- Holds a tensioning roller against the back of a small toothed belt. It is set by hand and then stays put.
- Datum: an M5 thread in the flat rear face of the housing.
- Roller: a 5 x 16 x 5 mm ball bearing on an M5 x 10 screw with a 1 mm washer under its head. A 0.5 mm shim goes on the bearing's housing side.
- Roller centre: 17.4 mm left of the datum and 4.7 mm below it, adjustable by 1.2 mm either way across the belt.
- Belt: runs 4.5 to 9.3 mm behind the housing face.
- Obstacle: a 27 mm diameter flange on the housing face, centred 35.5 mm left and 16.4 mm below.
- Belt force on the roller: up to 20 N.
- 600 a year, used in grinding mist.

Swinging about the housing thread gives the adjustment with a single screw. The roller centre lies 18 mm from it, so 5° either way moves the roller about 1.6 mm, which is 1.2 mm across the belt.

The arm is a flat plate with round ends. At 4 mm thick, plus the shim, it puts the bearing 4.5 to 9.5 mm from the housing, over the full width of the belt. An M5 thread through the plate takes the bearing's screw, which enters 3.5 mm and stops short of the housing. The pivot hole is 5.5 mm.

Friction has to hold 20 × 18 = 360 N mm. An M5 screw at 2 kN gives about 2,000 × 0.15 × 4 = 1,200 N mm. The 11 mm width leaves more than 1 mm to the flange.

C45 plate is laser-cut, tapped and blackened; no tooling is needed.

CAD program (OpenSCAD, mm):

```openscad
// Jockey arm.

$fn = 96;

JOCKEY_ARM = 18;
JOCKEY_ARM_W = 11;
JOCKEY_ARM_T = 4;
eps = 0.01;

module bore(at, d, depth) {
    translate([at[0], at[1], at[2] - eps])
        cylinder(d = d, h = depth + 2 * eps);
}

module jockey_arm_outline() {
    difference() {
        hull()
            for (x = [0, JOCKEY_ARM])
                translate([x, 0])
                    circle(d = JOCKEY_ARM_W);
        circle(d = 5.5);
    }
}

difference() {
    linear_extrude(height = JOCKEY_ARM_T)
        jockey_arm_outline();
    bore([JOCKEY_ARM, 0, 0], 5, JOCKEY_ARM_T);
}
```
